Each arm of a toy robot hangs on a 5 mm ball. We need the piece between ball and arm, which has three tasks: brake the arm in any pose, keep it on, and let it go when a child wrenches it, before the ball's 3 mm stem gives way.

Datum: the ball's centre, x away from the body, z up with the arm hanging. The stem comes in from −x. As the arm is spread by up to 60 degrees, the stem swings upward in a slot of the arm 3.6 mm wide. The arm's bore is 6.4 mm across and starts at x −1.9; a cover closes it at x 1.7. A keyway 1.6 mm wide and 0.55 deep runs along the bottom of the bore.

The arm with a toy in its hand asks 6.3 N mm; aim for several times that, since moulded sizes vary by 0.1 mm. 400,000 a year.

A hard socket would go from loose to jammed within the 0.1 mm that mouldings vary, so the grip has to come from something soft. I mould a sleeve in TPU of 85 Shore A, 0.65 mm thick, which just fills the bore.

Inside it clears the ball by 0.05 mm, except at three ribs, each 30 degrees wide. They stand 0.2 mm into the ball and make the friction. I estimate 35 N mm, over five times the need; it is to be tested. Ribs give more gently than a full ring would, so a size error matters less.

Toward the body a lip narrows the mouth to 4.2 mm. The ball pushes through it at an estimated 45 N and comes out again when the arm is forced.

A notch 3.5 mm wide lets the stem swing upward. It must stay at the arm's slot, so a 1.4 mm key on the opposite side sits in the keyway.

The part in FreeCAD (millimetres):

```python
"""Shoulder lining. Notched for the stem, and keyed so that the notch stays at the arm's slot.."""

import math
import FreeCAD as App
import Part
from FreeCAD import Vector

ALONG_X = Vector(1, 0, 0)
SMALL_BALL_D = 5
SEAT_PLAY = 0.1
LINING_T, GRIP, RIBS, RIB_ARC, LIP_BACK, LINING_KEY_W, LINING_KEY_H = 0.7, 0.2, 3, 30, 0.35, 1.4, 0.45
SHOULDER_LINING = (-1.9, 1.6)
SHOULDER_LIP = 0.4
STEM_SLOT_W = 3.6


def block(at, w, h, r, start, end):
    """A rectangular boss or hole along x, w by h with corner radius r, from start to end."""
    y, z = at
    body = Part.makeBox(end - start, w, h, Vector(start, y - w / 2, z - h / 2))
    if r:
        body = body.makeFillet(r, [e for e in body.Edges if e.BoundBox.XLength > (end - start) / 2])
    return body


def lining(ball_d, ends, lip):
    """A soft sleeve about x, as it is before the ball presses it: lead-in, lip, and ribs in a bore that clears the ball."""
    r, (front, back) = ball_d / 2, ends
    bore, crest = r + SEAT_PLAY / 2, -math.sqrt(r ** 2 - (r - lip) ** 2)
    sleeve = Part.makeCylinder(r + LINING_T, back - front, Vector(front, 0, 0), ALONG_X)
    sleeve = sleeve.cut(Part.makeCone(bore, r - lip, crest - front, Vector(front, 0, 0), ALONG_X))
    sleeve = sleeve.cut(Part.makeCone(r - lip, bore, LIP_BACK, Vector(crest, 0, 0), ALONG_X))
    sleeve = sleeve.cut(Part.makeCylinder(bore, back - crest - LIP_BACK, Vector(crest + LIP_BACK, 0, 0), ALONG_X))

    ribs = []
    z_to_x = App.Rotation(Vector(1, 1, 1), 120)  # x to y, y to z, z to x
    for k in range(RIBS):
        rib = Part.makeCylinder(r + GRIP, back - crest, Vector(0, 0, 0), Vector(0, 0, 1), RIB_ARC)
        rib = rib.cut(Part.makeCylinder(r - GRIP, back - crest))
        turn = App.Rotation(ALONG_X, k * 360 / RIBS - 90 - RIB_ARC / 2)
        ribs.append(rib.transformed(App.Placement(Vector(crest, 0, 0), turn * z_to_x).toMatrix()))
    return sleeve.multiFuse(ribs).removeSplitter()


SHOULDER_BORE = SMALL_BALL_D + 2 * LINING_T


def lining_notch():
    return block((0, 3), STEM_SLOT_W - SEAT_PLAY, 6, 0, -3, 0.65)


part = lining(SMALL_BALL_D, SHOULDER_LINING, SHOULDER_LIP)
part = part.fuse(block((0, -SHOULDER_BORE / 2), LINING_KEY_W, 2 * LINING_KEY_H, 0.3, *SHOULDER_LINING))
part = part.cut(lining_notch())

result = part.removeSplitter()
Part.show(result)
```
